A 0.7 kg touch display with a VESA 75 pattern is to hang on the sloping rear of a vehicle's mast. The slope has two 20 mm wide legs, 200 mm across their outsides, with M4 threads on their centre lines 32 and 118 mm below the top; a cross bar begins at 153 mm. The display's centre is 102 mm down, and its 14 mm plug points backward 62 mm to one side and 108 mm down. Users press on the screen with up to 100 N. Design the part that carries the display, for outdoor use and 50 vehicles a year.

Everything that this part joins lies in one plane, so a flat plate is enough: 2 mm aluminium, laser-cut to 200 x 150 mm, with no bends. It covers both legs and ends 3 mm short of the cross bar.

Pressed with 100 N in the middle, it spans 180 mm between the screws and takes 4.5 N m. Over its 150 mm height that gives 45 MPa, well below what 5052-H32 bears, and the display's own back stiffens the middle further. Four 4.5 mm holes match the legs and four more the VESA square. The lowest of these leave 8 mm to the edge.

A 16 mm hole lets the plug pass straight back, so the cable runs behind the plate, inside the mast. The corners are rounded to 2 mm, and the plate is tumbled and then powder coated, because hands will touch its edges.

CAD program (build123d, mm):

```python
"""Display plate."""

from build123d import *

SIDES = (1, -1)
CLEAR = {3: 3.4, 4: 4.5, 5: 5.5, 6: 6.6, 8: 9}  # ISO 273 medium
SHEET = 2
TUBE = 20
MAST_W = 200
MAST_LEG_Y = (MAST_W - TUBE) / 2
DISPLAY_PLATE_L = 150
PANEL_SCREWS_DOWN = (32, 118)
MONITOR_DOWN = 102
VESA = 75
MONITOR_PLUG, MONITOR_PLUG_HOLE = (62, 108), 16  # across, and down the slope


def grid(length, width, centre=(0, 0)):
    return [(centre[0] + x * length / 2, centre[1] + y * width / 2) for x in SIDES for y in SIDES]


PANEL_SCREWS = [(s * MAST_LEG_Y, -down) for s in SIDES for down in PANEL_SCREWS_DOWN]
VESA_SCREWS = grid(VESA, VESA, (0, -MONITOR_DOWN))


def slope_panel(length):
    with BuildSketch() as panel:
        RectangleRounded(MAST_W, length, 2, align=(Align.CENTER, Align.MAX))
        with Locations(*PANEL_SCREWS):
            Circle(CLEAR[4] / 2, mode=Mode.SUBTRACT)
    return panel.sketch


with BuildPart() as plate:
    extrude(slope_panel(DISPLAY_PLATE_L), SHEET)
    with Locations(*VESA_SCREWS):
        Hole(CLEAR[4] / 2)
    with Locations((MONITOR_PLUG[0], -MONITOR_PLUG[1])):
        Hole(MONITOR_PLUG_HOLE / 2)

result = plate.part
```
